Cables must cross a robot from the tray on one side to the tray on the other. Design the bridge that carries them; the same piece is used at the front and the rear. Datum: the midpoint between its two fixings.

- Fixings: one M6 screw at each end, 252 mm from the middle, on flat tray metal.
- Two looms of up to 11 mm, 0.3 kg together. They must stay apart and be tied at several places, above or below the bridge.
- A moving guard passes 17 mm from the line of the screws on one side. A battery stands 21 mm away on the other.
- An electronics case lies 4 mm below one edge; the bridge must not sag onto it.
- Vibration from floor joints.
- 3,000 a year.

Both fixings lie in one plane, so a flat strip does the job: 2 mm DC01 sheet, laser cut, 524 x 28 mm with 5 mm corners. It needs no bend and fits either way round.

A width of 28 mm leaves 3 mm to the moving guard and 7 to the battery, and gives each loom a lane of 14 mm. Six slots of 2.5 x 6 mm lie on the centre line, 60 mm apart. A tie through a slot wraps round one half of the strip, so the two looms are held separately, on either face. Only the loom on the edge over the electronics case must lie on top, as 11 mm doesn't fit into the 4 mm below.

With cables and its own 0.23 kg, the strip carries 5.2 N. Taken as simply supported over 504 mm it sags 2.2 mm, which stays off the case 4 mm below. Its ends are clamped flat on the trays, so it sags less than that, which leaves room for vibration. The 6.6 mm screw holes take up the trays' scatter.

The part in CadQuery (millimetres):

```python
"""Cable bridge."""

import cadquery as cq

CLEAR = {3: 3.4, 4: 4.5, 5: 5.5, 6: 6.6, 8: 9, 10: 11}  # ISO 273 medium

SHEET_T = 2
BRIDGE_Y = 252
BRIDGE_W = 28

BRIDGE_TIES_Y = range(-150, 151, 60)

ties = (
    cq.Workplane("XY")
    .pushPoints([(0, y) for y in BRIDGE_TIES_Y])
    .box(2.5, 6, SHEET_T, centered=(True, True, False))
    .edges("|Z")
    .fillet(1)
)

bridge = (
    cq.Workplane("XY")
    .box(BRIDGE_W, 2 * BRIDGE_Y + 20, SHEET_T, centered=(True, True, False))
    .edges("|Z")
    .fillet(5)
    .faces(">Z")
    .workplane(origin=(0, 0, SHEET_T))
    .pushPoints([(0, BRIDGE_Y), (0, -BRIDGE_Y)])
    .hole(CLEAR[6])
    .cut(ties)
)

result = bridge
```
